A service robot's wheel has its motor inside. This part is the turning body that joins magnets, tyre and two side covers. 1,000 are needed a year.

Measured from the wheel axis and from the inner cover's seat:
- Magnets: a bonded ring of 30 poles, 121.9 mm outside and 24 mm long, starting 4.5 mm from the seat. The part must close their magnetic circuit. The gap field is about 0.7 T and a pole is 12 mm wide.
- Tyre: bonded on, bore 138.06 mm.
- Covers: their seats are 33 mm apart. Each has a spigot of 121.96 mm, 1.5 mm long, and six 4.5 mm holes on a 130 mm circle. The flanges are 3.5 mm thick and take M4 × 10 screws.
- Load: 12 N m peak torque and 180 N on the tyre.
- Floors may be damp with disinfectant.

The magnets need iron behind them, which rules out aluminium. Mild steel tube, turned, gives a ring 138 mm outside, 122 mm inside and 33 mm long.

The 8 mm wall carries half a pole's flux: 6 mm × 0.7 T / 8 mm is about 0.5 T. Beside a 4 mm thread half the wall is left, and the field there is about 1 T, still well below saturation.

The bore centres both spigots as well as the magnets, so one turned surface sets the air gap. Each face has six blind M4 threads, 8 mm deep, in the middle of the wall. A screw reaches 6.5 mm into them. Blind holes give liquid no path through the ring. At a radius of 65 mm the peak torque is only 185 N, shared by six screws a side.

The edges have 0.5 mm chamfers to lead the spigots in. Zinc plating protects the steel.

The model, in build123d:

```python
"""Rotor ring."""

from math import radians, tan
from build123d import *

RING_D = 138
RING_BORE = 122
RING_W = 33
RING_PCD = 130
RING_SCREWS = 6
PITCH = {3: 0.5, 4: 0.7, 5: 0.8, 6: 1, 8: 1.25, 10: 1.5}  # ISO metric coarse
THREAD_L = {4: 8, 5: 12, 6: 14}  # depth of blind threads
UP = (Align.CENTER, Align.CENTER, Align.MIN)
CUT = Mode.SUBTRACT


def tand(a):
    return tan(radians(a))


def outline(*corners):
    """A face through corners (a, b) or (a, b, radius)."""
    points = [c[:2] for c in corners]
    if sum(p[0] * q[1] - q[0] * p[1] for p, q in zip(points, points[1:] + points[:1])) < 0:
        points.reverse()
    with BuildSketch() as sketch:
        Polygon(*points, align=None)
        for a, b, r in (c for c in corners if len(c) > 2):
            fillet(sketch.vertices().sort_by_distance((a, b, 0))[0], r)
    return sketch.face()


def turned(section):
    with BuildPart() as body:
        revolve(Plane.XZ * outline(*section), axis=Axis.Z)
    return body.part


def drilled(d, depth, thread=0, thread_depth=0):
    """A blind hole from z = 0 down, with the drill's point; a thread is drawn at its major diameter."""
    mouth = [(thread / 2, 0), (thread / 2, -thread_depth), (d / 2, -thread_depth)] if thread else [(d / 2, 0)]
    return turned([(0, 0), *mouth, (d / 2, -depth), (0, -depth - d / 2 / tand(59))])


def tapped(m):
    return drilled(m - PITCH[m], THREAD_L[m] + 3 * PITCH[m], m, THREAD_L[m])


def tube(d, bore, length):
    with BuildPart() as body:
        Cylinder(d / 2, length, align=UP)
        Hole(bore / 2)
    return body.part


with BuildPart() as ring:
    add(tube(RING_D, RING_BORE, RING_W))
    chamfer(ring.edges().filter_by(GeomType.CIRCLE), 0.5)
    for face in (Pos(0, 0, RING_W), Rot(180, 0, 0)):
        add([face * place * tapped(4) for place in PolarLocations(RING_PCD / 2, RING_SCREWS)], mode=CUT)

result = ring.part
```
